A wheeled cart carries a vacuum chamber, and this is the lower member of its frame on the right side. It joins the front and rear corner posts, both 38 mm square, whose facing sides are 750 mm apart. Castor plates are welded against its underside. Two removable panels and a flat upright stand on its top face, 38 mm higher. The panels sit on four welded pins with 5.9 mm spigots, 125 and 325 mm either side of mid-length and 11 mm in from the outside face. The upright, at mid-length, brings down about 200 N from a cold trap hung outside, and pushes inward with about 50 N. The cart is used indoors; 25 are needed a year.

The height is fixed at 38 mm, and the posts are 38 mm square, so the same square tube gives flush faces and plain welds. I use S235 with a 2.5 mm wall, sawn square to 750 mm and coated with the frame.

As a simple beam with 200 N in the middle it sees 200 × 750 / 4 = 37,500 N mm. The section modulus, with the rounded corners, is about 3,730 mm³, so the stress is near 10 MPa, or at most 13 MPa with the 50 N sideways. The wall is there for welding, knocks and the castor plates, not for this load.

The four pin holes are 6 mm and go through the top wall only, 8 mm outside the tube's middle line. They are drilled in a jig, because the panels depend on their pitch. The underside stays closed.

The model, in CadQuery:

```python
"""Cart right sill."""

import cadquery as cq

TUBE, TUBE_R = 38, 4
TUBE_WALL = 2.5
DEPTH = 826
HALF = TUBE / 2
CROSS_SPAN = DEPTH - 2 * TUBE
TRAP_POST_W = 150
SIDE_Y = (CROSS_SPAN + TRAP_POST_W) / 4
PIN_IN = 11
SIDE_PIN = 100


def frame_tube(length, wide=TUBE, high=TUBE):
    outer = cq.Workplane("XY").box(length, wide, high).edges("|X").fillet(TUBE_R)
    bore = (
        cq.Workplane("XY")
        .box(length, wide - 2 * TUBE_WALL, high - 2 * TUBE_WALL)
        .edges("|X")
        .fillet(TUBE_R - TUBE_WALL)
    )
    return outer.cut(bore)


def pin_seats(places):
    """Holes in a sill's top for the pins that its panels stand on; the outside is -y."""
    return (
        cq.Workplane("XY")
        .pushPoints([(x, PIN_IN - HALF) for x in places])
        .circle(6 / 2)
        .extrude(HALF)
    )


sill = frame_tube(CROSS_SPAN).cut(
    pin_seats([i * SIDE_Y + j * SIDE_PIN for i in (-1, 1) for j in (-1, 1)])
)

result = sill
```
